Something has to press a pivoted brush onto a commutator, steadily and for life. Origin: the pivot axis, at the lever's rear face, z rearward; x and y lie in the plane of swing.

The brush foot presses toward −x along a line 9.5 mm from the pivot. It needs 0.7 to 0.9 N when new and at least 0.5 N after 2 mm of wear. In assembly the lever is lifted another 24° from new.

The lever's back is a flat face 2.6 mm from the pivot, its normal 15° from x toward y; the lever is 6 mm thick, forward from z = 0. Its pivot bush has a flange on the rear face, 4.6 mm in diameter and 0.8 mm thick. A fixed boss of 3.6 mm diameter stands on the pivot axis from z = 0.9 to a floor at 4.4. A fixed wall, radius 13.4 mm about (−4.5, −9.5), can take the reaction; a 1.4 mm peg stands at (4.9, −2.6), just inside it.

Carbon dust, up to 100 °C. 60,000 a year.

The load is a moment about a pivot with a boss on it, so a torsion spring on that boss is the shortest answer. 0.8 N × 9.5 mm asks for 7.6 N·mm.

I coil 0.5 mm stainless spring wire so that, fitted to a new brush, it lies at 2.3 mm mean radius, which clears the boss by 0.25 mm. There are then 4.5 turns, a stack of about 3 mm in the 3.5 mm available. The two arms, about 7 mm each, bend too and count for another 14 / (3π × 4.6) = 0.3 turns. The rate is 193,000 × 0.5⁴ / (64 × 4.6 × 4.8) = 8.5 N·mm per radian. A 50° preload gives 7.4 N·mm, or 0.78 N at the foot, inside the 0.7 to 0.9 N. Wear of 2 mm turns the lever 12° and leaves 0.59 N. Lifted by 24° the spring reaches 11 N·mm, a bending stress of about 900 MPa before the curvature factor, which hard-drawn spring wire stands.

One arm runs out past the lever's back and bends forward as a hook, which overlaps the lever by nearly 2 mm. The straight tail ends on the wall, and the peg keeps it there. The coil is left-handed, so the preload winds it tighter.

The program draws the spring in its free shape, for the winder; a spring wound to the shape that it has on a new brush would not press at all. Free, the same wire makes 4.4 turns at 2.37 mm mean radius, with the hook's arm turned 50° further toward the commutator, so that it points 45° past the tail.

CAD program (CadQuery, mm):

```python
"""Brush spring, drawn in its free shape; fitting it to a new brush winds it up by 50 degrees.
z is the commutator's axis; the brief's origin lies at (4.5, 9.5, 61.8), and the axes are parallel."""

import math
import cadquery as cq

BRUSH_Z = 55.8
BRUSH_W = 6
ARM_W = 3
PIVOT, EYE_D, ELBOW_X = (4.5, 9.5), 5.2, 8.2
BUSH_FLANGE_T = 0.8
BRUSH_PLAY = 0.1  # the bush floats by this toward the boss
BOSS_Z = BRUSH_Z + BRUSH_W + BUSH_FLANGE_T + BRUSH_PLAY
GUARD_R = 14
GUARD_T = 1.25
SPRING_WIRE, SPRING_R, SPRING_PITCH, SPRING_COILS = 0.5, 2.3, 0.56, 4
SPRING_ARM_ANGLE, SPRING_TAIL_ANGLE, SPRING_HOOK, SPRING_BEND = -35, -40, 2, 1
SPRING_PRELOAD = 50  # degrees; the spring's sizes above are those on a new brush, wound up by this


def polar(r, angle, z=0):
    return cq.Vector(r * math.cos(math.radians(angle)), r * math.sin(math.radians(angle)), z)


def arm_normal(side):
    """The outward normal of the brush arm's back (side 1) or of its edge toward the commutator (side -1)."""
    span = cq.Vector(ELBOW_X, 0) - cq.Vector(PIVOT)
    return polar(1, math.degrees(math.atan2(span.y, span.x) + side * math.acos((EYE_D - ARM_W) / 2 / span.Length)))


SPRING_Z = BOSS_Z + SPRING_WIRE / 2
SPRING_WRAP = 360 * SPRING_COILS + 180 + SPRING_ARM_ANGLE - SPRING_TAIL_ANGLE
FREE_WRAP = SPRING_WRAP - SPRING_PRELOAD
FREE_R = SPRING_R * SPRING_WRAP / FREE_WRAP  # the same wire in fewer turns


def spring_points():
    """As fitted: hook tip, hook corner, start and end of the coil, tail tip. The hook bears on the brush's back, the tail on the guard wall."""
    arm, tail, back = polar(1, SPRING_ARM_ANGLE), polar(1, SPRING_TAIL_ANGLE), arm_normal(1)
    start = cq.Vector(PIVOT) + polar(SPRING_R, SPRING_ARM_ANGLE - 90, SPRING_Z)
    end = cq.Vector(PIVOT) + polar(SPRING_R, SPRING_TAIL_ANGLE + 90, SPRING_Z + SPRING_PITCH * SPRING_WRAP / 360)
    corner = start + arm * (((EYE_D + SPRING_WIRE) / 2 - back.dot(start - cq.Vector(PIVOT))) / back.dot(arm))
    reach = GUARD_R - GUARD_T / 2 - SPRING_WIRE / 2 + 0.03
    length = math.sqrt(end.dot(tail) ** 2 + reach ** 2 - end.x ** 2 - end.y ** 2) - end.dot(tail)
    return corner - cq.Vector(0, 0, SPRING_BEND + SPRING_HOOK), corner, start, end, end + tail * length


def free_points():
    """The same points before the spring is wound up: the tail keeps its direction, and the hook's arm lies further toward the commutator."""
    hook, corner, start, end, tip = spring_points()
    pivot = cq.Vector(PIVOT)
    arm_shift = polar(FREE_R - SPRING_R, SPRING_ARM_ANGLE - 90)
    tail_shift = polar(FREE_R - SPRING_R, SPRING_TAIL_ANGLE + 90)
    unwind = cq.Location(pivot, cq.Vector(0, 0, 1), -SPRING_PRELOAD)
    arm = [
        cq.Vector((unwind * cq.Location(point + arm_shift - pivot)).toTuple()[0])
        for point in (hook, corner, start)
    ]
    return (*arm, end + tail_shift, tip + tail_shift)


hook, corner, start, end, tip = free_points()
up = cq.Vector(0, 0, 1)
bend_start = corner - up * SPRING_BEND
bend_end = corner + (start - corner).normalized() * SPRING_BEND
helix = (
    cq.Wire.makeHelix((end.z - start.z) * 360 / FREE_WRAP, end.z - start.z, FREE_R, lefthand=True)
    .rotate(cq.Vector(0, 0, 0), up, SPRING_ARM_ANGLE - SPRING_PRELOAD - 90)
    .translate(cq.Vector(*PIVOT, SPRING_Z))
)
path = cq.Wire.assembleEdges(
    [
        cq.Edge.makeLine(hook, bend_start),
        cq.Edge.makeTangentArc(bend_start, up, bend_end),
        cq.Edge.makeLine(bend_end, start),
        *helix.Edges(),
        cq.Edge.makeLine(end, tip),
    ]
)

result = (
    cq.Workplane("XY", origin=hook.toTuple())
    .circle(SPRING_WIRE / 2)
    .sweep(path, transition="transformed")
)
```
